Between an encoder's die-cast housing and its lid we need a seal against splashed coolant and oil that survives being opened for repairs. The housing's rim is an octagon 83.7 mm across its four main flats and 93.1 mm across the four slanting ones, with an inside wall 37.2 mm from the axis at the main flats. A round lip of 74 mm diameter on the lid drops inside it. Four M3 screws pass through the joint, the first at (36.5, -20) mm from the axis and the others at quarter turns from it; tightened, they leave 0.8 mm between the castings. Yearly volume is 3,000.

Both faces stay as cast, so the seal has to make up for small unevenness. A flat gasket does that, and a fitter can replace it without cleaning off old sealant. It is 1 mm nitrile, cut on a steel-rule die, and the 0.8 mm joint squeezes it by 20%.

The outside is an octagon 83.4 mm across the main flats and 92.8 mm across the slanting ones, as cut just inside the rim. The inside is a plain circle of 74.4 mm, which slips over the lid's lip and is held central by it. At the main flats this leaves 4.5 mm of rubber. Squeezed by 20%, that band spreads by 1.1 mm, and the lip leaves it only 0.2 mm inward, so a bead of rubber shows outside the joint, over half a millimetre proud of the rim.

The 3.4 mm screw holes lie in the band, with 2.7 mm of rubber between them and the inside. Coolant that creeps down a screw therefore still meets the seal.

The model, in build123d:

```python
"""Lid gasket."""

import math
from functools import cache
from build123d import *

def polar(radius, angle):
    return radius * math.cos(math.radians(angle)), radius * math.sin(math.radians(angle))


def turned(point, angle):
    (x, y), (c, s) = point, polar(1, angle)
    return x * c - y * s, x * s + y * c


CLEAR = {3: 3.4, 4: 4.5, 5: 5.5, 6: 6.6}
GASKET_T = 1
WAIST = 39.5
WAIST_FLAT = 23
RIM_GROW = 2.5
LID_LIP_D = 74
LID_SCREWS = [turned((-36.5, 20), 90 * k) for k in range(4)]


@cache
def octagon(grow, radius=1.5):
    """The encoder's section, grown from its waist."""
    half, flat = WAIST + grow, WAIST_FLAT + grow * math.tan(math.radians(22.5))
    with BuildSketch() as sketch:
        Polygon(*[turned((half, side * flat), 90 * k) for k in range(4) for side in (-1, 1)], align=None)
        fillet(sketch.vertices(), radius)
    return sketch.sketch


with BuildPart() as gasket:
    with BuildSketch():
        add(octagon(RIM_GROW - 0.3))
        Circle(LID_LIP_D / 2 + 0.2, mode=Mode.SUBTRACT)
        with Locations(*LID_SCREWS):
            Circle(CLEAR[3] / 2, mode=Mode.SUBTRACT)
    extrude(amount=GASKET_T)

result = gasket.part
```
